Keel weight for a self-righting buoy: at least 3.5 kg, as low as it will go. Datum: the hull's inner floor on the axis, z up.

The floor is flat to radius 31, with a supporting wall under it from radius 28.3 to 32.3. Around it the hull is a sphere of radius 180 centred at z 152, with six radial ribs 3 high on its inside; leave a gap for a 2.5 mm lead, which runs between the ribs. A 15.8 mm spigot comes up to z 2.5, then an M10 stud to z 19.5. It takes a 28 mm disc spring, 1.8 high, and a lock nut, 16 across flats and 11.4 high. A 5.3 mm peg at (0, 88) ends at z 13.

A battery box of 1.5 mm sheet stands flat at z 20, over the nut, on four M4 x 8 screws at (±93, ±12). Clamp force is 2 kN, drogue pull 900 N, sideways knocks 550 N. A compass sits at about z 120. 600 a year.

The compass rules out iron, so the weight is brass, sand cast at this volume with its flat side up, then turned and drilled.

A plate 14 thick and 210 across, with its hub, holds about 494 cm³: 4.2 kg. Its rim follows a sphere of radius 175, which leaves 5 to the hull for the lead, and 2 to the ribs.

The hub's foot is 64 across and so stands over the supporting wall, which takes the drogue's pull in compression. A well 30 wide and 15 deep sinks spring and nut below the top face and leaves 5 of brass under them. The 16 mm bore centres on the spigot.

A 6 mm hole on the peg, far from the axis, keeps the plate from turning by more than about 0.35°. The four M4 threads are blind, 9 deep; the screws reach 6.5 into them.

The model, in CadQuery:

```python
"""Ballast. Heights count from the centre of the hull's sphere, 152 above the brief's datum; z is up in both."""

import math
import cadquery as cq

WALL = 4
DRAFT = 1
SLOPE = math.tan(math.radians(DRAFT))
KEEL_Z = -156
FLOOR_Z = KEEL_Z + WALL
KEEL_HOLE = 16
PEG_HOLE_D = 6
BALLAST_R, BALLAST_TOP, BALLAST_RIM, BALLAST_T = 175, -132, 8, 14
HUB_R = 55
SEAT_R = 32
NUT_WELL_D, NUT_WELL_DEEP = 30, 15
BALLAST_PEG_AT = (0, 88)
BALLAST_TAP_DEEP, BALLAST_DRILL_DEEP = 9, 10.5
BOX_SCREW_AT = (93, 12)


def across(radius, z):
    """How far from the axis a sphere lies at height z."""
    return math.sqrt(radius**2 - z**2)


def corners(x, y, centre=(0, 0)):
    return [(centre[0] + i * x, centre[1] + j * y) for i, j in ((1, 1), (-1, 1), (-1, -1), (1, -1))]


BOX_SCREWS = corners(*BOX_SCREW_AT)


def ballast_body(top_stock=0, seat_stock=0):
    """A plate whose rim follows the hull, with a hub that stands on the hull's floor; as cast, it has stock on its top and its seat."""
    rim_z, low, top = BALLAST_TOP - BALLAST_RIM, BALLAST_TOP - BALLAST_T, BALLAST_TOP + top_stock
    rim, foot = (across(BALLAST_R, rim_z), rim_z), (across(BALLAST_R, low), low)
    mid_z = (rim_z + low) / 2
    taper = (HUB_R - SEAT_R) / (low - FLOOR_Z)
    return (
        cq.Workplane("XZ")
        .moveTo(*rim)
        .lineTo(rim[0] + (top - rim_z) * 2 * SLOPE, top)
        .lineTo(0, top)
        .lineTo(0, FLOOR_Z - seat_stock)
        .lineTo(SEAT_R - seat_stock * taper, FLOOR_Z - seat_stock)
        .lineTo(HUB_R, low)
        .lineTo(*foot)
        .threePointArc((across(BALLAST_R, mid_z), mid_z), rim)
        .close()
        .revolve(360, (0, 0), (0, 1))
        # the circles at the hub's root, the foot and the rim have their centres on the axis
        .edges(cq.selectors.BoxSelector((-1, -1, low - 1), (1, 1, rim_z + 1)))
        .fillet(3)
    )


def drilled(d, deep):
    """A drilled hole with its point, from z = 0 downward."""
    point = d / 2 / math.tan(math.radians(59))
    return (
        cq.Workplane("XZ")
        .polyline([(0, 0), (d / 2, 0), (d / 2, -deep), (0, -deep - point)])
        .close()
        .revolve(360, (0, 0), (0, 1))
        .val()
    )


screw_drill = drilled(3.3, BALLAST_DRILL_DEEP)

ballast = (
    ballast_body()
    .faces("<Z")
    .workplane(origin=(0, 0, 0))
    .cskHole(KEEL_HOLE, KEEL_HOLE + 1, 90)
    .faces(">Z")
    .workplane(origin=(0, 0, 0))
    .hole(NUT_WELL_D, NUT_WELL_DEEP)
    .pushPoints([BALLAST_PEG_AT])
    .hole(PEG_HOLE_D)
    .pushPoints(BOX_SCREWS)
    .hole(4, BALLAST_TAP_DEEP)
    .pushPoints(BOX_SCREWS)
    .cutEach(lambda loc: screw_drill.moved(loc), True)
)

result = ballast
```
